This is the toe of a standing show robot's foot, the part that visitors see from closest to the floor. The leg inside is a fixed post. Measure from the post's centre at floor level; forward is negative y.

- The post is 50 mm square and has no thread in front.
- A foot plate runs forward to y −120, with screw heads at x ±30, y −101 that rise to height 46.
- The floor plate's top is at height 30.
- The heel cover, fixed to the post, ends at y 0. It is 124 mm wide up to height 62, 118 mm wide at 92 and 100 mm wide at 108. M4 screws come forward through it at x ±36, height 68.
- The ankle cover begins at height 98, 80 mm wide and with its front at y −50, and leans to y −54 at 165. Four 6 mm studs stand out from its front to y −55, at x ±17 and heights 121 and 131. Keep 1 mm off it all.
- No fastener may show from the front.
- Shoe knocks, dry halls, painted finish. 40 are needed a year.

With no thread in the post's front and no screw allowed in view, the toe hangs on the heel cover. Two 13 mm bosses at height 68 hold M4 brass inserts in 5 mm holes, 10 mm deep, that face backward. A 3 mm bulkhead ties the bosses together and stays 0.6 mm off the post, so the joint at y 0 closes before anything touches the steel.

The shell is sintered PA12 with 3 mm walls, filled and painted; 40 a year is too few for a mould. It runs forward to y −185, well past the foot plate, and narrows to a 52 mm wide flat at the toe. With the hollow's corner at height 62, level with the shell's own, the wall would thin to 1.7 mm along the toe's upper front edge, just where shoes strike. So that corner lies 1.6 mm lower, at 60.4, which gives 3 mm there too. The underside is open and clears the screw heads.

A 24 mm wide tongue climbs the ankle's front to height 131. It and the roof are cut 1 mm clear of the ankle cover. A 7 mm dimple, 1 mm deep, marks the toe.

The part in CadQuery (millimetres):

```python
"""Foot front."""

import cadquery as cq

WALL = 3
SEAM = 1
INSERT_LENGTH = 8


def both_sides(half):
    return [*half, *((-u, v) for u, v in reversed(half) if u)]


POST = 50
POST_PLAY = 0.6
POST_TOP = 1004
FOOT_ROWS = [(31, 62, -185, 80, 26), (62, 62, -182, 80, 26), (92, 59, -140, 76, 25), (108, 50, -86, 64, 20)]
FOOT_DROPS = (0, 1.6, WALL + 0.5, WALL + 0.5)  # how far the hollow's rows are lowered, to keep the wall's thickness under the slopes; leg_solid also moves the first 0.6 down and the last 0.6 up
ANKLE_ROWS = [(98, 40, -50, 52, 15), (165, 41, -54, 52, 15), (225, 45, -65, 51, 16), (285, 50, -71, 53, 18)]
FRONT_BEVEL, BACK_BEVEL = 0.62, 0.35
INSTEP, INSTEP_HALF = [(-84, 106), (-66, 116), (-58, 131), (-45, 131), (-45, 106)], 12
TOE_DIMPLE = 7
TOE_DIMPLE_Y = -125
TIE_X, TIE_Z = 36, 68  # x and height of the bosses that join the halves
BOSS = 12


def leg_solid(rows, inset=0):
    outlines = []
    for k, (z, half, front, back, facet) in enumerate(rows):
        z += 0.2 * inset * ((k == len(rows) - 1) - (k == 0))
        half, front, back, facet = half - inset, front + inset, back - inset, facet - 0.28 * inset
        bevel = BACK_BEVEL * (half + inset) - 0.6 * inset
        side = [(facet, front), (half, front + FRONT_BEVEL * (half - facet)), (half, back - bevel), (half - bevel, back)]
        outlines.append(cq.Wire.makePolygon([(x, y, z) for x, y in both_sides(side)], close=True))
    return cq.Workplane(obj=cq.Solid.makeLoft(outlines, True))


def post_fittings(rows):
    """Bulkhead round the post and the bosses for the screws of a leg shell, as far out as the middle of its wall"""
    bulkhead = cq.Workplane("XY", origin=(0, -50, TIE_Z)).box(180, 280, WALL)
    bosses = cq.Workplane("XZ").pushPoints(TIES).circle((BOSS + 1) / 2).extrude(95, both=True)
    post = cq.Workplane("XY", origin=(0, -POST_PLAY / 2, 0)).rect(POST + 2 * POST_PLAY, POST + POST_PLAY).extrude(POST_TOP)
    return bulkhead.union(bosses).intersect(leg_solid(rows, WALL / 2)).cut(post)


TIES = [(TIE_X, TIE_Z), (-TIE_X, TIE_Z)]

# front half of the shell
hollow = [(z - drop, *rest) for (z, *rest), drop in zip(FOOT_ROWS, FOOT_DROPS)]
front_half = cq.Workplane("XZ").rect(200, 2 * POST_TOP).extrude(200)
foot = (
    leg_solid(FOOT_ROWS)
    .cut(leg_solid(hollow, WALL))
    .union(post_fittings(FOOT_ROWS))
    .intersect(front_half)
)

# holes for the heat-set inserts
inserts = cq.Workplane("XZ").pushPoints(TIES).circle(4 / 2 + 0.5).extrude(INSERT_LENGTH + 2)
foot = foot.cut(inserts)

# instep
foot = foot.union(cq.Workplane("YZ").polyline(INSTEP).close().extrude(INSTEP_HALF, both=True))

# toe dimple, 1 deep
dimple = (
    cq.Workplane("XY", origin=(0, TOE_DIMPLE_Y, 80))
    .circle(TOE_DIMPLE / 2)
    .extrude(70)
    .cut(leg_solid([(z - 1, *rest) for z, *rest in FOOT_ROWS]))
)
foot = foot.cut(dimple)

# room for the ankle
result = foot.cut(leg_solid(ANKLE_ROWS, -SEAM))
```
